Two of these, face to face on a steel hub, make the sprocket that drives a rubber track. Datum: the track's mid-plane on the shaft axis.

The belt's inner face runs at radius 83. Its central lugs are 28 mm wide and 24 mm long at the belt, 20 x 12 mm at the tip and 16 mm high. Nine pitches of 60 mm go round.

The hub has a 32 mm body and a flange 62 mm across and 5 mm thick, with three 9 mm holes on a 48 mm circle for steel bushes. The side plate is 39.5 mm away, and screw heads on it reach to 27.5 mm from the datum within radius 37. Three more screws with 10 mm heads, 120 degrees apart on a 94 mm circle, must be reachable through the sprocket.

Peak torque 30 N m, radial load 1.56 kN. Mud and grit. 2,400 a year.

With 2,400 a year, glass-filled nylon from one open-and-shut mould pays. Tooth, holes and ribs are symmetrical about one diameter, so the same moulding serves both sides.

The disc is dished. Its centre clamps on the hub's flange; further out the web steps back to 15 mm from the mid-plane, which leaves a 30 mm way for the 28 mm lugs. A rim at radius 83 carries the belt out to 32 mm.

Nine half teeth reach from the web to 0.25 mm short of the mid-plane, so the halves never hold each other off the hub. They are hollow, with flanks that thin from 4 mm at the root to 3 mm near the tip and 3.5 mm walls elsewhere, which avoids thick lumps that sink. If one tooth takes the full 349 N, each half sees 175 N and bends at under 2 MPa.

Nine 11.5 mm holes on the 94 mm circle bring three in line with the screws at every 40 degrees of turn. Ribs stop at 25 mm, 2.5 mm clear of the screw heads.

CAD program (build123d, mm):

```python
"""Sprocket half. A dished disc with a rim, and hollow half teeth that stop just short of those of its twin."""

from math import radians, tan
from build123d import *

LEAD_IN = 0.5
TEETH = 9
WHEEL_R = 83
WHEEL_HALF = 32
WALL, WHEEL_RIB, DRAFT, BLEND = 3.5, 2.4, 0.75, 1  # mouldings
GROOVE_HALF = 15
WHEEL_RIB_TOP = 25
TOOTH_ROOT_R, TOOTH_TIP_R, TOOTH_ROOT_W, TOOTH_TIP_W, TOOTH_CORNER, TOOTH_GAP = 61, 81.5, 20, 28, 5, 0.25
DISH_R, SPROCKET_BORE = 32, 32.2
BUSH_HOLE = 9
HUB_FLANGE_T = 5
HUB_PCD = 48
HUB_BOLTS = 3
FOOT_PCD = 94
ACCESS_D = 11.5  # the gearmotor's screws come out through the sprocket and the outboard side plate, with the track on
UP = (Align.CENTER, Align.CENTER, Align.MIN)


def both_ends(half):
    return [*half, *((r, -z) for r, z in reversed(half) if z)]


def lean(length):
    return length * tan(radians(DRAFT))


def blended(points, *inside_corners):
    """A moulding's section, with a radius in the corners that lie nearest to the points named."""
    with BuildSketch(Plane.XZ) as sketch:
        Polygon(*points, align=None)
        fillet([sketch.vertices().sort_by_distance(at)[0] for at in inside_corners], BLEND)
    return sketch.sketch


def spokes(start, end, count, z=0, angle=0, width=WHEEL_RIB):
    with BuildSketch(Plane.XY.offset(z)) as sketch:
        with PolarLocations((start + end) / 2, count, angle):
            Rectangle(end - start, width)
    return sketch.sketch


def teeth(inset=0):
    with BuildSketch(Plane.XY.offset(GROOVE_HALF + (WALL if inset else 0))) as sketch:
        with PolarLocations(0, TEETH):
            Polygon(*both_ends([(TOOTH_ROOT_R + inset, TOOTH_ROOT_W / 2 - inset), (TOOTH_TIP_R - inset, TOOTH_TIP_W / 2 - inset)])[::-1], align=None)
        fillet(sketch.vertices(), TOOTH_CORNER - inset)
    return sketch.sketch


SPROCKET_UNDERSIDE = [(SPROCKET_BORE / 2, HUB_FLANGE_T / 2 + LEAD_IN), (SPROCKET_BORE / 2 + LEAD_IN, HUB_FLANGE_T / 2),
                      (DISH_R + WALL, HUB_FLANGE_T / 2), (DISH_R + WALL + lean(GROOVE_HALF), GROOVE_HALF), (WHEEL_R, GROOVE_HALF)]

web, floor, rim, boss = GROOVE_HALF + WALL, HUB_FLANGE_T / 2 + WALL, lean(WHEEL_HALF - GROOVE_HALF), WHEEL_RIB_TOP - GROOVE_HALF
back = [(WHEEL_R - rim, WHEEL_HALF), (WHEEL_R - WALL + rim, WHEEL_HALF), (WHEEL_R - WALL, web), (DISH_R + lean(GROOVE_HALF), web), (DISH_R, floor), (SPROCKET_BORE / 2 + lean(WALL), floor)]
with BuildPart() as half:
    revolve(blended(SPROCKET_UNDERSIDE + back, (WHEEL_R - WALL, web), (DISH_R, floor)), Axis.Z)
    extrude(teeth(), amount=TOOTH_GAP - GROOVE_HALF, taper=DRAFT)
    extrude(teeth(WALL), amount=TOOTH_GAP - GROOVE_HALF, taper=DRAFT, mode=Mode.SUBTRACT)
    extrude(spokes(DISH_R + 1, WHEEL_R - 2, TEETH, web, 180 / TEETH), amount=WHEEL_RIB_TOP - web, taper=DRAFT)
    with Locations((0, 0, GROOVE_HALF)), PolarLocations(FOOT_PCD / 2, TEETH, 180 / TEETH):  # ways for the gearmotor's screws
        Cone(ACCESS_D / 2 + WHEEL_RIB + 2 * lean(boss), ACCESS_D / 2 + WHEEL_RIB + lean(boss), boss, align=UP)
        Cone(ACCESS_D / 2, ACCESS_D / 2 + lean(boss), boss, align=UP, mode=Mode.SUBTRACT)
    with PolarLocations(HUB_PCD / 2, HUB_BOLTS):
        Hole(BUSH_HOLE / 2)

result = half.part
```
